- First gear of a robot's tool-roll drive, carried on a servo motor's shaft. Datum: the motor's flange, z along the shaft.
- Shaft: 24 mm across, ending at z = 36, with an 8 × 7 × 20 key from z = 12 to 32 and an M8 thread in its end. The motor's pilot stands 5 mm high.
- Mating gear: 60 teeth, module 2, 20° pressure angle, face from z = 29 to 45, axis 99 mm away.
- The motor gives 8 N m lasting and 20 N m for seconds, at up to 4,000 rpm, and reverses often.
- Motor and pinion go in together through an 86 mm hole; the room ends at z = 57.
- Runs in grease.
- 3,000 a year.

The centre distance settles the tooth count: 2 × 99 / 2 − 60 = 39 teeth of module 2. The tips are 82 mm across and pass the 86 mm hole with 2 mm to spare all round.

At 20 N m the tooth force is 20 / 0.039 = 510 N. That is light for a 17 mm face, so wear and frequent reversing decide the material: 16MnCr5, turned, hobbed and case-hardened, with the bore ground afterwards.

The teeth run from z = 28 to 45 and cover the whole mating face. A 40 mm hub reaches back to z = 8, which leaves 3 mm to the motor's pilot and 4.7 mm of steel over the keyway.

The bore stops at z = 36 against the shaft's end, so the shaft sets the pinion's position. A 9 mm hole through the remaining web takes an M8 draw screw, whose head still fits in the room.

The keyway is slotted from the hub's end. In a plain bore it would end blind in front of the web, and the tool would have nowhere to run out. So the bore has a turned groove 33 mm across from z = 32, where the key ends, to z = 36. That gives the tool 4 mm, and the keyway's corners, 31.6 mm across, run out into it with 0.7 mm to spare.

The model, in build123d:

```python
"""J6 pinion."""

import math
from typing import NamedTuple
from build123d import *

class Round(NamedTuple):
    """A turned piece along z: from start, steps of (diameter, where it ends), outside and inside."""
    start: float
    outer: list
    inner: list = []


class Teeth(NamedTuple):
    module: float
    count: int
    start: float = 0
    end: float = 0
    angle: float = 20
    backlash: float = 0.04  # off each gear's teeth


class Motor(NamedTuple):
    square: float
    flat: float
    length: float
    cap: tuple
    pilot: float
    circle: float
    bolt: int
    flange: float
    shaft: tuple
    key: tuple
    brake: float


def polar(radius, angle, at=(0, 0)):
    return at[0] + radius * math.cos(math.radians(angle)), at[1] + radius * math.sin(math.radians(angle))


def oblong(u0, u1, v0, v1, radius=0):
    return [(u0, v0, radius), (u1, v0, radius), (u1, v1, radius), (u0, v1, radius)]


EDGE = 0.5
WRIST_MOTOR = Motor(square=130, flat=50, length=182, cap=(104, 56), pilot=110, circle=145, bolt=8, flange=12, shaft=(24, 36), key=(8, 7, 20), brake=42)
# The 33 mm groove in the bore is where the keyway's slotting tool runs out
J6_PINION, J6_PINION_TEETH = Round(8, [(40, 28), (82, 45)], [(24, 32), (33, 36), (9, 45)]), Teeth(2, 39, 28, 45)


def spot(axis, level, at=(0, 0)):
    return {"X": (level, at[0], at[1]), "Y": (at[0], level, at[1]), "Z": (at[0], at[1], level)}[axis[-1]]


def corners(points):
    """For each corner (u, v) or (u, v, radius): the point itself, or the start, middle and end of its arc."""
    result = []
    for before, here, after in zip(points[-1:] + points[:-1], points, points[1:] + points[:1]):
        p, radius = Vector(here[:2]), here[2] if len(here) > 2 else 0
        a, b = (Vector(before[:2]) - p).normalized(), (Vector(after[:2]) - p).normalized()
        half = math.acos(max(-1, min(1, a.dot(b)))) / 2
        arc = [p + a * radius / math.tan(half), p + (a + b).normalized() * radius * (1 / math.sin(half) - 1), p + b * radius / math.tan(half)] if radius else [p]
        result.append([(q.X, q.Y) for q in arc])
    return result


def outline(points, axis="Z", level=0):
    """A face through corners, square to the axis."""
    rounded, edges = [[spot(axis, level, p) for p in corner] for corner in corners(list(points))], []
    for corner, following in zip(rounded, rounded[1:] + rounded[:1]):
        if len(corner) == 3:
            edges.append(Edge.make_three_point_arc(*corner))
        edges.append(Edge.make_line(corner[-1], following[0]))
    return Face(Wire(edges))


def contour(start, steps, side):
    """The (radius, z) corners of turned steps, outside (side 1) or inside (-1), with their free edges chamfered."""
    points = []
    for k, (d, end) in enumerate(steps):
        before, after = (side * (d - steps[n][0]) / 2 if 0 <= n < len(steps) else d for n in (k - 1, k + 1))
        first, last = (EDGE * (d > 10 and rise > 1.5) for rise in (before, after))
        points += [(d / 2 - side * first, start)] * bool(first) + [(d / 2, start + first), (d / 2, end - last)] + [(d / 2 - side * last, end)] * bool(last)
        start = end
    return points


def turn(piece):
    inside = contour(piece.start, piece.inner or [(0, piece.outer[-1][1])], -1)
    revolve(outline(contour(piece.start, piece.outer, 1) + inside[::-1], "Y"), Axis.Z)


def half_tooth(teeth, radius):
    """Half the angle that an involute tooth takes up at this radius."""
    pitch = teeth.module * teeth.count / 2
    pressure, here = math.radians(teeth.angle), math.acos(min(1, pitch * math.cos(math.radians(teeth.angle)) / radius))
    return math.degrees((math.pi * teeth.module / 2 - teeth.backlash) / (2 * pitch) + math.tan(pressure) - pressure - math.tan(here) + here)


def gear_face(teeth):
    pitch = teeth.module * teeth.count / 2
    root, tip, edges = pitch - 1.25 * teeth.module, pitch + 1.05 * teeth.module, []
    foot = max(root, pitch * math.cos(math.radians(teeth.angle)))

    def point(radius, k, side):
        return (*polar(radius, 360 * k / teeth.count + side * half_tooth(teeth, radius)), teeth.start)

    for k in range(teeth.count):
        for side in (-1, 1):
            edges.append(Edge.make_three_point_arc(*(point(r, k, side) for r in (foot, 0.55 * foot + 0.45 * tip, tip))))
            edges += [Edge.make_line(point(root, k, side), point(foot, k, side))] if foot > root else []
        edges += [Edge.make_line(point(tip, k, -1), point(tip, k, 1)), Edge.make_line(point(root, k, 1), point(root, k + 1, -1))]
    return Face(Wire.combine(edges)[0])


def hob(*toothings):
    for teeth in toothings:
        rim = Wire.make_circle(teeth.module * (teeth.count / 2 + 1.2), Plane.XY.offset(teeth.start))
        extrude(Face(rim, [gear_face(teeth).outer_wire()]), teeth.end - teeth.start, dir=(0, 0, 1), mode=Mode.SUBTRACT)


def keyway(motor):
    """Width, reach from the axis, and end of the keyway in a motor's pinion."""
    return motor.key[0], motor.shaft[0] / 2 + 3.3, 0.92 * motor.shaft[1] // 1


blank = J6_PINION
teeth = J6_PINION_TEETH
motor = WRIST_MOTOR

width, reach, end = keyway(motor)
with BuildPart() as pinion:
    turn(blank)
    hob(teeth)
    extrude(outline(oblong(0, reach, -width / 2, width / 2)), end, dir=(0, 0, 1), mode=Mode.SUBTRACT)

result = pinion.part
```
